This is the last turning piece of a robot arm: it joins a micro servo's horn to the gripper and runs in a 20 x 32 x 7 mm ball bearing that takes the bending, about 0.35 N m, while the servo gives up to 0.44 N m. From the horn's face at z = 0, the horn is 13 mm across with four M2 threads, 2.5 mm deep, on a 9 mm circle and a round pilot 3.9 mm across and 0.8 mm high in its middle, the bearing sits from z = 6.5 to 13.5, the fixed housing, 40 mm across, ends at z = 15, and the gripper bears at z = 28 with four M3 screws on a 30 mm circle and a round pilot 20.8 mm across and 1 mm high. A lead with a 4.2 x 2.9 mm plug must pass from the gripper to the side of the horn with the bearing fitted; one is needed a year.

A bearing journal and eight small screw joints in one short piece call for metal, so I turn it from 6061 and drill it afterwards. It is anodised, with the fitted surfaces masked.

From the horn up, a neck 13 mm across leaves the lead room to bend over the servo. The journal is 20.012 mm, a light press in the inner ring. A 23 mm collar stops the ring and holds the 39 mm disc 0.5 mm off the housing.

Four M2 x 20 screws clamp 18 mm of metal to the horn. Their heads rest 8.5 mm below the floor of a recess, 21 mm across and 1.5 deep, which centres the gripper. The M3 threads run through the 12.5 mm thick disc.

The lead's hole is 5.5 mm across, 8 mm from the axis, between two horn screws. It breaks out through the journal's surface and is open beside the neck, so the plug slips under the bearing's ring and out over the servo.

The model, in CadQuery:

```python
"""Flange."""

import math

import cadquery as cq

CLEAR = {2: 2.4, 2.2: 2.5, 2.5: 2.9, 2.9: 3.3, 3: 3.4, 3.5: 4, 4: 4.5, 5: 5.5}  # clearance hole of each screw
SEAM = 0.5
MICRO_HORN, MICRO_CIRCLE, MICRO_GRIP = 13, 9, 18
HORN_PILOT = 4
FLANGE_HUB_D, FLANGE_HUB_WIDTH, FLANGE_HUB_START = 20, 7, 6.5
SHOULDER_T = 1.5
HUB_LIP = 1.5
JOURNAL_PRESS = 0.012
FLANGE_WAY_D, FLANGE_WAY_AT = 5.5, (8, -45)  # passes the gripper's plug; radius and angle
FLANGE_D, FLANGE_T, FLANGE_CIRCLE, FLANGE_RECESS = 39, 12.5, 30, 21


def polar(r, angle):
    return r * math.cos(math.radians(angle)), r * math.sin(math.radians(angle))


def hub_length(start, width):
    """From the servo's horn to the end face of the link that holds the bearing."""
    return start + width + SHOULDER_T


FLANGE_L = hub_length(FLANGE_HUB_START, FLANGE_HUB_WIDTH) + SEAM + FLANGE_T
FLANGE_SEAT = FLANGE_HUB_START + FLANGE_HUB_WIDTH
FLANGE_JOURNAL = FLANGE_HUB_D + JOURNAL_PRESS
FLANGE_NECK = FLANGE_HUB_START - 0.5
FLANGE_OUTSIDE = [
    (MICRO_HORN / 2, 0),
    (MICRO_HORN / 2, FLANGE_NECK),
    (FLANGE_JOURNAL / 2 - 0.5, FLANGE_NECK),
    (FLANGE_JOURNAL / 2, FLANGE_HUB_START),
    (FLANGE_JOURNAL / 2, FLANGE_SEAT),
    (FLANGE_HUB_D / 2 + HUB_LIP, FLANGE_SEAT),
    (FLANGE_HUB_D / 2 + HUB_LIP, FLANGE_L - FLANGE_T),
    (FLANGE_D / 2 - 0.4, FLANGE_L - FLANGE_T),
    (FLANGE_D / 2, FLANGE_L - FLANGE_T + 0.4),
    (FLANGE_D / 2, FLANGE_L),
]
FLANGE_HEAD_D, FLANGE_RECESS_T, FLANGE_PILOT_T = 4.2, 1.5, 2


def make_flange():
    """Its neck leaves the gripper's lead room to bend over the servo."""
    profile = [
        (HORN_PILOT / 2, 0),
        *FLANGE_OUTSIDE,
        (FLANGE_RECESS / 2, FLANGE_L),
        (FLANGE_RECESS / 2, FLANGE_L - FLANGE_RECESS_T),
        (0, FLANGE_L - FLANGE_RECESS_T),
        (0, FLANGE_PILOT_T),
        (HORN_PILOT / 2, FLANGE_PILOT_T),
    ]
    return (
        cq.Workplane("XZ")
        .polyline(profile)
        .close()
        .revolve(360, (0, 0), (0, 1))
        .faces(">Z")
        .workplane(origin=(0, 0, 0))
        .polarArray(MICRO_CIRCLE / 2, 0, 360, 4)
        .cboreHole(CLEAR[2], FLANGE_HEAD_D, FLANGE_L - MICRO_GRIP)
        .pushPoints([polar(*FLANGE_WAY_AT)])
        .hole(FLANGE_WAY_D)
        .polarArray(FLANGE_CIRCLE / 2, 45, 360, 4)
        .hole(3, FLANGE_T)
    )


result = make_flange()
```
